Four of these, 4,000 a year, each hold a plain guide bush in the body of an air slide, and must let the four bushes settle in line with their shafts before they are fixed for good. From the body's end face, its hole is 22.25 mm wide down to 5.5 mm and 19.05 mm beyond, and a retaining ring bears at 3 mm depth; the bush is 15.12 mm outside and 19.05 mm long, and the shaft through it is 12.66 mm. The shaft presses sideways with up to 156 N and slides at up to 500 mm/s.

The carrier has to be concentric first of all, so bush seat and outside are turned in one chucking from 6061-T6 bar.

The outside is 19 mm. Pressing the bush in swells it by about 0.02 mm, which still leaves room for a film of retaining compound in the 19.05 mm hole, and that film lets the carrier follow the shaft while it cures.

A flange 22 mm across and 2.5 mm thick fills the space between the body's shoulder at 5.5 mm and the ring at 3 mm, so the bond isn't the only thing that holds it endways.

The bush enters from the inner end and stops behind a 1 mm lip. The lip's 13.8 mm hole clears the shaft by 0.57 mm all round. At 20.4 mm long the carrier covers the whole bush, with a wall of nearly 2 mm round it. A 0.6 mm chamfer leads it into the body.

CAD program (CadQuery, mm):

```python
"""Bushing carrier. Its flange's outer face is z = 0."""

import cadquery as cq

EDGE = 0.3  # broken edges
LEAD = 0.6  # lead-in on the ends of carriers, pistons and threads
BUSHING_OD = 15.08
CARRIER_D, CARRIER_L = 19, 20.4  # it grows 0.02 as its bushing is pressed in, and is bonded in the body
CARRIER_THROAT, CARRIER_LIP = 13.8, 1  # the bushing stops behind this lip
CARRIER_FLANGE_D, CARRIER_FLANGE_H = 22, 2.5


carrier = (
    cq.Workplane("XY")
    .circle(CARRIER_FLANGE_D / 2)
    .extrude(-CARRIER_FLANGE_H)
    .faces(">Z")
    .workplane()
    .circle(CARRIER_D / 2)
    .extrude(-CARRIER_L)
    .faces("<Z")
    .edges()
    .chamfer(LEAD)
    .faces("<Z")
    .workplane()
    .cboreHole(CARRIER_THROAT, BUSHING_OD, CARRIER_L - CARRIER_LIP)
    .faces("<Z")
    .edges(cq.selectors.RadiusNthSelector(0))
    .chamfer(EDGE)
)

result = carrier
```
